Under a robot's top cover a lifting jack moves in the open. We need a guard round it that keeps fingers and dropped screws out. Two identical pieces should make the ring, so 600 a year.

Datum: the jack's centre and the floor. The guard hangs from the top cover, a 2 mm aluminium sheet with its underside at 264. Below it the body's top face lies at 205, with an opening that ends at ±261 lengthways and ±168 across, the mast's own notch aside. The guard must stand over this edge along all four sides, but not touch it, as the top cover is lifted off for service.

Inside, a plate of 372 x 334 mm stays in place. Outside, scanner heads begin 284 mm from the centre lengthways and need their view along the body's top.

No load but a hand's push.

The guard carries nothing, so it can be as thin as the cover it hangs from: 2 mm 5052, welded to the cover's underside. Each piece is half the ring, a U with two bends. A closed ring in one piece would wrap round the bending tool.

Together they measure 524 x 344 mm outside. The inner faces then stand at 260 and 170 mm. Across, that is 2 mm outside the edge of the body's opening; lengthways the 2 mm wall stands astride the edge, with 1 mm on either side. They clear the plate inside by 3 mm at its sides and stay 22 mm short of the scanner heads.

The strip is 58 mm high. It ends 1 mm above the body: too little for a finger, but enough for the cover to come off and go back without rubbing paint. The corners are bent to an inside radius of 3 mm, which 2 mm 5052 still takes, so the wall stands over the opening's corners too. Outside they measure 5 mm, which leaves no sharp corner near the fitters' hands. Corners rolled to 40 mm would be gentler still, but would leave a gap in each corner of the opening, about 14 mm deep, outside the guard. That gap would let an 11 mm ball through, and so a slim fingertip or an M6 screw with its 10 mm head.

The model, in CadQuery:

```python
"""Neck: one half of the guard. x and y count from the jack's centre; z = 0 is the lower edge, 206 above the floor."""

import cadquery as cq

BODY_Z = 205
LID_Z = 264
LID_T = 2
NECK_SIZE, NECK_R = (524, 344), 3  # guard round the jack; a wide radius would bare the opening's corners

height = LID_Z - BODY_Z - 1

inside = (
    cq.Workplane("XY")
    .box(NECK_SIZE[0] - 2 * LID_T, NECK_SIZE[1] / 2 - LID_T, height, centered=(True, False, False))
    .edges("|Z and >Y")
    .fillet(NECK_R)
)

neck = (
    cq.Workplane("XY")
    .box(NECK_SIZE[0], NECK_SIZE[1] / 2, height, centered=(True, False, False))
    .edges("|Z and >Y")
    .fillet(NECK_R + LID_T)
    .cut(inside)
)

result = neck
```
